- First shaft of a right-angle gearbox: grips the motor shaft and drives a bevel gear. 70 Nm both ways, up to 6,000 rpm.
- Datum: the crossing of the axes; stations run towards the motor, whose face is at 128.
- Motor shaft: plain, 22 mm, its tip at station 73.
- Mating gear at 90°, 1:1: 28 teeth, module 2.5, 20°, 35° right-hand spiral, 14 mm face.
- Two taper bearings, 35 × 62 × 18 mm, at 39 to 57 and 59 to 77; then an M35 × 1 nut up to 83.
- A hard ring for the seal, 30 mm bore, sits from 83.5 to 92. The lip touches it at about 86.
- A slit clamp ring, 25.03 mm bore, sits from 92 to 109. Its 3 mm pin at 100.5 reaches 1.25 mm into this part.
- Entry is through a 74 mm bore. Grease must not reach the motor shaft.
- 500 a year. No flank grinding.

This part must be hard at the teeth and give at the motor end. Case-hardened 16MnCr5 serves the teeth, and a thin slit wall gives the hub its spring. It is one piece, turned from bar, with milled teeth and tumbled flanks.

The clamp end is a 25 mm hub over a 22.02 mm bore. Its wall is only 1.5 mm, and two crossed slits split it into four fingers that close easily on the shaft. The slits are 20 mm long and end at station 89, in a 4 mm wall, short of the seal's lip. A 3.2 mm hole takes the clamp ring's pin.

The motor bore ends at station 66, 7 mm beyond the shaft's tip. A 4 mm web closes it off from the grease. On the other side of the web a 25 mm hollow lightens the gear.

The shaft steps down from the gear to the hub, so bearings, nut, seal ring and clamp ring all go on from the motor end. The left-hand teeth measure 72.8 mm over the tips and pass the 74 mm bore. Seats and motor bore are ground true to them.

CAD program (CadQuery, mm):

```python
"""Input bevel."""

from math import acos, asin, atan, cos, hypot, pi, radians, sin, sqrt, tan
import cadquery as cq

EDGE = 0.5  # chamfer on joint faces and seats
EDGE_BREAK = 0.3  # on edges that a hand meets
UNDERCUT_W, UNDERCUT, SHORT_UNDERCUT_W = 2, 0.3, 1.3  # wheel run-out beside a ground shoulder: width and depth
SEAT_K5 = 0.01
BEVEL_BEARING = (35, 62, 18, 14, 17, 6.3, 20)  # 32007, C = 43 kN: 10,000 h at 3,000 rpm under the rated torque, both ways
PRESSURE_ANGLE = 20
BEVEL_TEETH, BEVEL_MODULE, BEVEL_FACE = 28, 2.5, 14
SPIRAL_ANGLE, SPIRAL_R = 35, 38  # at mid face; radius of the tooth's lengthwise arc
BEVEL_PLAY = 0.04  # off each tooth at the heel: 1.6 arcmin at the gearbox's output, after a further 5:1; ground shims under both gears' bearing sleeves set it
BEVEL_ADDENDUM, BEVEL_DEDENDUM, BEVEL_FILLET = 0.95, 1.2, 0.3  # in normal modules: a transverse contact ratio of 1.23
LENGTH_CROWN, PROFILE_CROWN = 0.015, 0.01  # off each flank at toe and heel, and at tip and root, so that the teeth bear in the middle
NORMAL_MODULE = BEVEL_MODULE * cos(radians(SPIRAL_ANGLE))
PITCH_CONE = radians(45)
HEEL = BEVEL_MODULE * BEVEL_TEETH / 2 / sin(PITCH_CONE)  # cone distances
TOE = HEEL - BEVEL_FACE
TIP_CONE = PITCH_CONE + atan(BEVEL_ADDENDUM * NORMAL_MODULE / HEEL)
ROOT_CONE = PITCH_CONE - atan(BEVEL_DEDENDUM * NORMAL_MODULE / HEEL)
BEVEL_BACK_D, BEVEL_DISH_D = 64, 45  # where the back cone and the front dish end
LEFT_HAND = -1
INPUT_FIRST_GAP = 180 / BEVEL_TEETH  # degrees, so that a tooth faces the driven bevel's first gap
MOUNT, BOSS_D = 39, 44  # mounting distance of the bevels, and their shoulder there
RIB_W = 2
NUT_THREAD = BEVEL_BEARING[0]
NUT_PITCH = 1
NUT_H = 6
RIB_AT = MOUNT + BEVEL_BEARING[2]
NUT_AT = RIB_AT + RIB_W + BEVEL_BEARING[2]
THREAD_END = NUT_AT + NUT_H + EDGE
CONE_SEAT_D = BEVEL_BEARING[0] + SEAT_K5
INPUT_JOINT = 70
PLATE_H = 35
NECK_H = 23
ADAPTER_H = PLATE_H + NECK_H
AXIS_HEIGHT = ADAPTER_H + INPUT_JOINT
PORT_HEIGHT = 27.5
MOTOR_SHAFT_D, MOTOR_SHAFT_ROOM, BORE_RELIEF_L = 22.02, 62, 2  # 22 G6; room from the motor face
TRACK_SEAT_D = 30.03
CLAMP_HUB_D, CLAMP_HUB_L, SLIT_W = 25, 18, 1.6
HUB_SLIT_L = CLAMP_HUB_L + 2  # the slits end in the thick wall behind the hub's shoulder, short of the seal's lip
CLAMP_D = 54.5
CLAMP_W = 17
HUB_HOLE_D = 3.2  # the ring's spring pin reaches 1.25 into it, and keeps the slack ring on the hub with its screw in line with the opening that the key comes through
INPUT_HOLLOW_D, INPUT_WEB = 25, 4  # lightens the gear's end
CLAMP_AT = AXIS_HEIGHT - PORT_HEIGHT
INPUT_END = CLAMP_AT + CLAMP_W / 2
HUB_ROOT = INPUT_END - CLAMP_HUB_L


def cone_corner(cone, distance):
    """Where a cone about the apex meets the back or front cone at that distance along the pitch line."""
    length = distance / cos(cone - PITCH_CONE)
    return 2 * length * sin(cone), length * cos(cone)


BEVEL_BACK_Z = HEEL * sqrt(2) - BEVEL_BACK_D / 2
BEVEL_DISH_Z = TOE * sqrt(2) - BEVEL_DISH_D / 2
BEVEL_DISH = [cone_corner(TIP_CONE, TOE), (BEVEL_DISH_D, BEVEL_DISH_Z)]
BEVEL_HEAD = [cone_corner(TIP_CONE, TOE), cone_corner(TIP_CONE, HEEL), (BEVEL_BACK_D, BEVEL_BACK_Z)]
BEVEL_SHAFT = [*BEVEL_HEAD, (BOSS_D, BEVEL_BACK_Z, EDGE), (BOSS_D, MOUNT), (CONE_SEAT_D, MOUNT), (CONE_SEAT_D, NUT_AT - UNDERCUT_W), (NUT_THREAD, NUT_AT), (NUT_THREAD, THREAD_END, 0.7)]
INPUT_OUTSIDE = [*BEVEL_SHAFT, (TRACK_SEAT_D, THREAD_END), (TRACK_SEAT_D, HUB_ROOT, EDGE_BREAK), (CLAMP_HUB_D, HUB_ROOT), (CLAMP_HUB_D, INPUT_END, EDGE_BREAK)]
MOTOR_BORE_FLOOR = AXIS_HEIGHT - MOTOR_SHAFT_ROOM
INPUT_INSIDE = [*BEVEL_DISH, (INPUT_HOLLOW_D, BEVEL_DISH_Z, EDGE), (INPUT_HOLLOW_D, MOTOR_BORE_FLOOR - INPUT_WEB), (0, MOTOR_BORE_FLOOR - INPUT_WEB), (0, MOTOR_BORE_FLOOR),
                (MOTOR_SHAFT_D, MOTOR_BORE_FLOOR), (MOTOR_SHAFT_D, INPUT_END, EDGE)]


def outer_groove(d, depth, z, width):
    """A square groove in a shaft of diameter d, as (mouth diameter, floor diameter, from z, to z)."""
    return d, d - 2 * depth, min(z, z + width), max(z, z + width)


def inner_groove(d, depth, z, width):
    return outer_groove(d, -depth, z, width)


SHAFT_GROOVES = [outer_groove(CONE_SEAT_D, UNDERCUT, MOUNT, UNDERCUT_W), outer_groove(NUT_THREAD, 0.8 * NUT_PITCH, NUT_AT, -UNDERCUT_W)]
INPUT_GROOVES = [*SHAFT_GROOVES, outer_groove(TRACK_SEAT_D, UNDERCUT, THREAD_END, SHORT_UNDERCUT_W), inner_groove(MOTOR_SHAFT_D, UNDERCUT, MOTOR_BORE_FLOOR, BORE_RELIEF_L)]


def chamfered(corners):
    """A closed outline as (radius, z) points, with its chamfers cut."""
    points, out = [cq.Vector(c[0] / 2, c[1]) for c in corners], []
    for k, (corner, point) in enumerate(zip(corners, points)):
        neighbours = points[k - 1], points[(k + 1) % len(points)]
        out += [point + (n - point).normalized() * corner[2] for n in neighbours] if len(corner) > 2 else [point]
    return [(p.x, p.y) for p in out]


def turned(outside, inside):
    """The turned piece between two outlines."""
    corners = outside + [c for c in inside[::-1] if c not in outside]
    return cq.Workplane("XZ").polyline(chamfered(corners)).close().revolve(360, (0, 0), (0, 1))


def groove_ring(mouth, floor, z0, z1):
    over = EDGE if mouth > floor else -EDGE
    return (
        cq.Workplane("XZ")
        .moveTo((mouth + over + floor) / 4, (z0 + z1) / 2)
        .rect(abs(mouth + over - floor) / 2, z1 - z0)
        .revolve(360, (0, 0), (0, 1))
    )


def bevel_point(distance, cone, side, hand):
    """A point of the first tooth gap, at that distance from the apex and on that cone: side 1 or -1 on a flank (a crowned spherical involute), 0 between them."""
    mean, spiral = HEEL - BEVEL_FACE / 2, radians(SPIRAL_ANGLE)
    base = asin(sin(PITCH_CONE) * cos(atan(tan(radians(PRESSURE_ANGLE)) / cos(spiral))))
    centre = hypot(mean - SPIRAL_R * sin(spiral), SPIRAL_R * cos(spiral))

    def involute(angle):
        return acos(cos(angle) / cos(base)) / sin(base) - acos(tan(base) / tan(angle))

    def trace(r):
        return acos((r * r + centre * centre - SPIRAL_R**2) / (2 * r * centre)) / sin(PITCH_CONE)

    crown = LENGTH_CROWN * (2 * (distance - mean) / BEVEL_FACE) ** 2 + PROFILE_CROWN * ((cone - PITCH_CONE) / (TIP_CONE - PITCH_CONE)) ** 2
    half_gap = pi / 2 / BEVEL_TEETH + BEVEL_PLAY / (BEVEL_MODULE * BEVEL_TEETH) + crown / (distance * sin(cone)) + involute(cone) - involute(PITCH_CONE)
    turn = hand * (trace(mean) - trace(distance)) + side * half_gap
    return cq.Vector(sin(cone) * cos(turn), sin(cone) * sin(turn), cos(cone)) * distance


def bevel_gap_section(distance, hand):
    """The gap on a plane square to the pitch line."""
    middle = bevel_point(distance, PITCH_CONE, 0, hand)
    plane = cq.Plane(middle, xDir=cq.Vector(0, 0, 1).cross(middle), normal=middle)

    def spot(cone, side):
        point = middle
        for _ in range(5):
            point = bevel_point(point.Length, cone, side, hand)
            point = point * (distance / point.dot(plane.zDir))
        return plane.toLocalCoords(point).toTuple()[:2]

    low, high = ROOT_CONE + BEVEL_FILLET * NORMAL_MODULE / HEEL, TIP_CONE + radians(0.5)
    left, right = ([spot(low + (high - low) * k / 4, side) for k in range(5)] for side in (-1, 1))
    return (
        cq.Workplane(plane)
        .spline(left[::-1])
        .threePointArc(spot(ROOT_CONE, 0), right[0])
        .spline(right[1:], includeCurrent=True)
        .close()
        .val()
    )


def bevel_gap(hand):
    return cq.Solid.makeLoft([bevel_gap_section(TOE - 1 + (BEVEL_FACE + 2) * k / 6, hand) for k in range(7)])


bevel = turned(INPUT_OUTSIDE, INPUT_INSIDE)
for groove in INPUT_GROOVES:
    bevel = bevel.cut(groove_ring(*groove))

hub_end = cq.Workplane("XY", origin=(0, 0, INPUT_END))
bevel = bevel.cut(hub_end.rect(CLAMP_D, SLIT_W).extrude(-HUB_SLIT_L).union(
    cq.Workplane("XY", origin=(0, 0, INPUT_END)).rect(SLIT_W, CLAMP_D).extrude(-HUB_SLIT_L)))

pin_hole = cq.Workplane("XZ", origin=(0, CLAMP_HUB_D / 2, CLAMP_AT)).circle(HUB_HOLE_D / 2).extrude(CLAMP_HUB_D / 4)
bevel = bevel.cut(pin_hole)

gap = bevel_gap(LEFT_HAND)
gaps = cq.Workplane("XY").polarArray(0, INPUT_FIRST_GAP, 360, BEVEL_TEETH).eachpoint(lambda loc: gap.moved(loc))
result = bevel.cut(gaps)
```
